A robot's motor hood slides on sideways. One wall has a notch, through which a motor and cables pass, and the joint round that notch must keep out metal dust.

1. The notch is 104 mm wide and 133 mm deep, open toward the hood's rim.
2. The hood has a flat land round the notch, 12 mm wide at the rim and across the notch's end. Draft narrows its two sides to 8 mm at the far end. The casting above has a matching face, 1 mm wider.
3. With the hood home, its rim stands 1.6 mm off the casting, on a gasket, and the two faces are 7 mm apart. Both slope 1.5° to the sliding direction, so the gap closes as the hood goes on.
4. The seal stays on the casting when the hood comes off for service.
5. Castings vary by a millimetre or so.
6. Temperature 5 to 60 °C.
7. 300 a year.

A gap between two raw cast faces calls for something soft and thick. Solid rubber would press back with some 6 kN (1.5 N/mm² on 3,900 mm²), far too much to slide the hood on by hand, so this is closed-cell foam, 10 mm thick and squeezed to 7. That 30% still seals where the castings stand a millimetre further apart.

The slope helps. The hood first touches the foam 3 / tan 1.5° = 115 mm before it is home, then presses the legs gradually and doesn't push their edges aside. The strip across the notch's end has no such help. The hood's land reaches it only 9 mm before home, where the foam stands nearly 3 mm in its way, and could roll it into the opening and let dust past. So the fitter must guide the land under that strip with a thin, smooth steel sheet, like a shoehorn, and draw the sheet out once the hood is home.

The shape is a U, 124 mm wide and 144 mm long, with 10 mm legs. Over the first half of their length they stay inside the land. At the far end they overhang its outer edge by 2 mm, and the 8 mm that are pressed still seal. Its opening is 104 mm wide and 134 deep. With the hood on its gasket, the notch ends 134.6 mm from the casting's face, so 0.6 mm of foam hangs into the opening, which does no harm. The inner corners have a 4 mm radius, against tearing.

It is cut in one piece from self-adhesive sheet. There is no joint to leak at the corners, and the adhesive holds it to the casting.

CAD program (build123d, mm):

```python
"""Hood seal."""

from build123d import *

ADD = Mode.ADD
CUT = Mode.SUBTRACT
HOOD_NOTCH = (-40, 64, 133)
FOAM = 10
FOAM_WIDTH = 10


def block(x0, x1, y0, y1, z0, z1, mode=ADD, corner=0, frame=Plane.XY):
    with BuildSketch(frame.offset(z0)) as plan:
        with Locations(((x0 + x1) / 2, (y0 + y1) / 2)):
            RectangleRounded(x1 - x0, y1 - y0, corner) if corner else Rectangle(x1 - x0, y1 - y0)
    extrude(plan.sketch, z1 - z0, mode=mode)


left, right, deep = HOOD_NOTCH
with BuildPart() as seal:
    block(left - FOAM_WIDTH, right + FOAM_WIDTH, 0, deep + 1 + FOAM_WIDTH, 0, FOAM)
    block(left, right, -20, deep + 1, 0, FOAM, CUT, 4)

result = seal.part
```
